The right wall of a drone's nose box holds up a share of about 4 kg of radios, camera and antenna, three times that in a hard landing. Take x forward from the front arm's axis and z from the beam's mid-height. The neighbouring wall ends at x = 20, and a joint plate is riveted across the gap at x = 42, z = ±34. The top deck, at z = 63.5, must unscrew for service, with M4 screws at x = 80, 385 and 450; its folded front face has its inside at x = 511.5. The floor, at z = -63.5, is of two 1.5 mm sheets end to end, with a 1 mm gap between them from x = 130 to 131. It is riveted at x = 100, 160 and 305, then rises at 26° from a knee at x = 334, measured on its outside, with rivets 40 and 160 mm up the slope. All these rows lie 14 mm inboard. It works in spray outdoors; 20 a year.

Three of the wall's edges meet a skin, so those three get 22 mm flanges: top, bottom and slope. The front edge stays plain, because the deck's folded face covers it with a 0.5 mm gap. That gap alone would let spray in, and so would the openings, about 5 mm high, where the flanges stop short at the knee and at the two front corners. So at assembly all seams are bedded in sealant and these openings filled with it; under the deck and behind its folded face it is a kind that stays soft, so that the deck still lifts off.

The load is light, but 2 mm 5052-H32 gives the rivets and nuts a firm seat. It is laser-cut, folded and painted. The bottom and slope flanges each stop 2 mm short of the knee, so they can be folded separately without tearing the corner.

The deck comes off for service, so its three holes are 5.4 mm for M4 clinch nuts. The floor stays on, so it gets 4.2 mm rivet holes, drilled in a jig after folding. The rear edge starts at x = 21, which leaves a 1 mm gap to the next wall under the joint plate.

The model, in CadQuery:

```python
"""Nose side right.

Here y runs up from the beam's mid-height and z inboard from the wall's outside.
The wall is drawn with x forward from the arm's axis, then mirrored: in the finished part forward is -x.
"""

import math
import cadquery as cq

FLOOR_Z = 446
DECK_Z = 576
BEAM_Z = (FLOOR_Z + DECK_Z) / 2
CLINCH = {3: (4.2, 6.3, 1.5), 4: (5.4, 7.9, 2), 6: (8.7, 11, 4)}  # hole, body diameter, body height
RIVET_HOLE = 4.2
SIDE_T, SKIN_T, BEND_R, FLANGE = 2, 1.5, 3, 22
SIDE_H = DECK_Z - FLOOR_Z - 2 * SKIN_T
BEND_OUT = BEND_R + SIDE_T
RIVET_IN = 14
SEAM, SEAM_GAP = 20, 1  # the middle sides end under the joint plates
FLOOR_RIVET = 100
JOINT_COLUMN = 42
JOINT_ROW = 34
JOINT_RIVETS = [(x, z) for x in (-JOINT_COLUMN, 0, JOINT_COLUMN) for z in (-JOINT_ROW, JOINT_ROW)]
NOSE_LENGTH, NOSE_KNEE, NOSE_SLOPE = 513, 334, 26
NOSE_SCREWS, NOSE_FLAT_RIVETS, NOSE_SLOPE_RIVETS = (80, 385, 450), (160, 305), (40, 160)


def sin(degrees):
    return math.sin(math.radians(degrees))


def cos(degrees):
    return math.cos(math.radians(degrees))


def tan(degrees):
    return math.tan(math.radians(degrees))


def flange(a, b, leg, t=SIDE_T, r=BEND_R):
    """A flange that rises from the web's edge a to b; the web lies left of that edge."""
    way = (b - a).normalized()
    plane = cq.Plane(origin=a, xDir=(way.y, -way.x, 0), normal=way * -1)
    out = r + t
    return (
        cq.Workplane(plane)
        .moveTo(0, 0)
        .threePointArc((out * sin(45), out - out * cos(45)), (out, out))
        .lineTo(out, leg)
        .lineTo(r, leg)
        .lineTo(r, out)
        .threePointArc((r * sin(45), out - r * cos(45)), (0, t))
        .close()
        .extrude(-(b - a).Length)
    )


x0, x1, y = SEAM + SEAM_GAP, NOSE_LENGTH - SKIN_T - 0.5, SIDE_H / 2 - BEND_OUT
knee = cq.Vector(NOSE_KNEE - (SKIN_T + BEND_OUT) * tan(NOSE_SLOPE / 2), -y)
up = cq.Vector(cos(NOSE_SLOPE), sin(NOSE_SLOPE))
tip = knee + up * ((x1 - knee.x) / up.x)

side = (
    cq.Workplane("XY")
    .polyline([(x0, -y), (knee.x, knee.y), (tip.x, tip.y), (x1, y), (x0, y)])
    .close()
    .pushPoints([(u, v) for u, v in JOINT_RIVETS if u > SEAM])
    .circle(RIVET_HOLE / 2)
    .extrude(SIDE_T)
    .union(flange(cq.Vector(x0, -y), cq.Vector(knee.x - SIDE_T, -y), FLANGE))
    .union(flange(knee + up * SIDE_T, tip - up * BEND_OUT, FLANGE))
    .union(flange(cq.Vector(x1 - BEND_R, y), cq.Vector(x0, y), FLANGE))
)

deck_holes = (
    cq.Workplane("XZ", origin=(0, SIDE_H / 2, RIVET_IN))
    .pushPoints([(u, 0) for u in NOSE_SCREWS])
    .circle(CLINCH[4][0] / 2)
    .extrude(2 * SIDE_T)
)
floor_holes = (
    cq.Workplane("XZ", origin=(0, -SIDE_H / 2, RIVET_IN))
    .pushPoints([(u, 0) for u in (FLOOR_RIVET, *NOSE_FLAT_RIVETS)])
    .circle(RIVET_HOLE / 2)
    .extrude(-2 * SIDE_T)
)
# on the outside of the floor's slope, the normal pointing in
slope = cq.Plane(
    origin=(NOSE_KNEE, FLOOR_Z - BEAM_Z, RIVET_IN),
    xDir=(cos(NOSE_SLOPE), sin(NOSE_SLOPE), 0),
    normal=(-sin(NOSE_SLOPE), cos(NOSE_SLOPE), 0),
)
slope_holes = (
    cq.Workplane(slope)
    .pushPoints([(s, 0) for s in NOSE_SLOPE_RIVETS])
    .circle(RIVET_HOLE / 2)
    .extrude(SKIN_T + 2 * SIDE_T)
)

result = side.cut(deck_holes).cut(floor_holes).cut(slope_holes).mirror("YZ")
```
